A thin plastic dome covers a drone's hatch and is held down only at front and back, while a gasket pushes its edge up with 35 N all round; this piece keeps the rim from warping. It is bonded inside the dome 6 mm above the edge, where the wall's inner radius is about 177.6 mm, and must clear a fixed lip of 161 mm radius that rises 4.3 mm above the edge, and a 200 x 180 mm battery stack in the middle. From flats 173 mm off the axis at the edge, leaning in by 10°, a brace 70 mm wide reaches 5.5 mm inward in front and a plate 72 mm wide reaches 2.6 mm behind, with nuts and M2.5 screw ends to 9.1 mm (10 mm apart) and 6.9 mm (16 mm apart); the piece goes in last, from below, over two 6.7 mm feet at 28 mm either side and 168.5 mm forward. We need 200 a year.

An open dome warps at its edge mainly by going out of round. A flat ring resists that in its own plane, where even thin sheet is stiff, so 0.5 mm of 5052-H32 is enough. It also fits over the lip with 1.7 mm to spare.

Laser cutting suits 200 a year and an outline full of notches. The notches follow the brace, the plate and the screw ends, so that the ring can be bonded to its neighbours. Two shallow scallops of 4 mm radius in the front notch let it pass over the feet.

The outer edge follows the dome's wall at a distance of about 0.3 mm, which leaves room for glue and for a formed dome that varies by some tenths. Its radius is 177.3 mm, and the wall's falls from 177.61 mm at the ring's underside to 177.59 mm at its top. A gap of only 0.05 mm, reckoned from the dome's draft of 3°, would bring the ring to 177.61 mm and leave no room at all, since the wall leans a little more than that. The notches clear the brace and the plate by at least 0.35 mm. The opening has a radius of 154 mm, cut off at 148 mm to front and back, and leaves the batteries free. Along each side 23 holes of 12 mm save mass. They leave over 5 mm of metal between them and to both edges.

The part in OpenSCAD (millimetres):

```openscad
// Lid ring. Bonded into the lid with a fillet on both sides, and to brace and doubler, round which it is notched. It goes in last, from below.
// Its underside lies on z = 0, which is 6 mm above the lid's edge; the front is toward -Y.

$fn = 96;
FINE = 360;  // facets of the large radii

BEDDING = 0.05;
FLAT_Y = 173;  // the two flats for latch and hinge, at the lid's edge
FLAT_DRAFT = 10;
LID_FLAT_W = 120;  // the lid's rear flat runs right across its rim
LID_WALL = 1;
LID_R = 179;
LID_DRAFT = 3;
// a flat ring keeps the dome from warping: the gasket is squeezed 38% at latch and hinge and 28% at the sides
LID_RING_T = 0.5;
LID_RING_UP = 6;
LID_RING_R = 154;
LID_RING_Y = 148;
// lightening holes along each side: diameter, degrees apart, number
LID_RING_HOLE = 12;
LID_RING_PITCH = 6;
LID_RING_HOLES = 23;
LID_RING_GAP = 0.35;  // for glue, all round; some 0.3 is left at the dome's wall, which leans a little more than its draft
BUFFER = [8, 6.7, 5];
BUFFERS = [[-28, -168.5], [28, -168.5]];
BACKING_T = 1.5;
KEEPER_PITCH = 10;
HINGE_PITCH = 16;
DOUBLER_W = 72;
DOUBLER_BACK = LID_WALL + BEDDING + BACKING_T;
BRACE_W = 70;  // carries the rim's load across the keeper's pocket
BRACE_BACK = 5.5;

LOCK_NUT = [5, 2, 2.75];  // ISO 10511, M2.5: flats, body, height

top = LID_RING_UP + LID_RING_T;

function behind_flat(depth) =
    FLAT_Y - top * tan(FLAT_DRAFT) - (depth + LID_RING_GAP) / cos(FLAT_DRAFT);

nut = LOCK_NUT[0] + 3;

// side, width, depth
notches = [
    [-1, BRACE_W + 2 * LID_RING_GAP, BRACE_BACK],
    [-1, KEEPER_PITCH + nut, BRACE_BACK + 4.5],
    [1, DOUBLER_W + 2 * LID_RING_GAP, DOUBLER_BACK],
    [1, HINGE_PITCH + nut, DOUBLER_BACK + 5],
    [1, LID_FLAT_W, LID_WALL]
];

module opening() {
    fillet_r = LID_RING_R / 2;
    offset(r = fillet_r, $fn = FINE)
        offset(delta = -fillet_r)
            intersection() {
                circle(r = LID_RING_R, $fn = FINE);
                square([2 * LID_R, 2 * LID_RING_Y], center = true);
            }
}

module ring() {
    linear_extrude(height = LID_RING_T)
        difference() {
            circle(r = LID_R - LID_WALL - LID_RING_GAP - top * tan(LID_DRAFT), $fn = FINE);
            for (notch = notches)
                translate([0, notch[0] * (behind_flat(notch[2]) + LID_R / 2)])
                    square([notch[1], LID_R], center = true);
            for (position = BUFFERS)
                translate(position)
                    circle(d = BUFFER[0]);
            opening();
            for (middle = [0, 180], i = [0 : LID_RING_HOLES - 1])
                rotate(middle + LID_RING_PITCH * (i - (LID_RING_HOLES - 1) / 2))
                    translate([(LID_R - LID_WALL + LID_RING_R) / 2, 0])
                        circle(d = LID_RING_HOLE);
        }
}

ring();
```
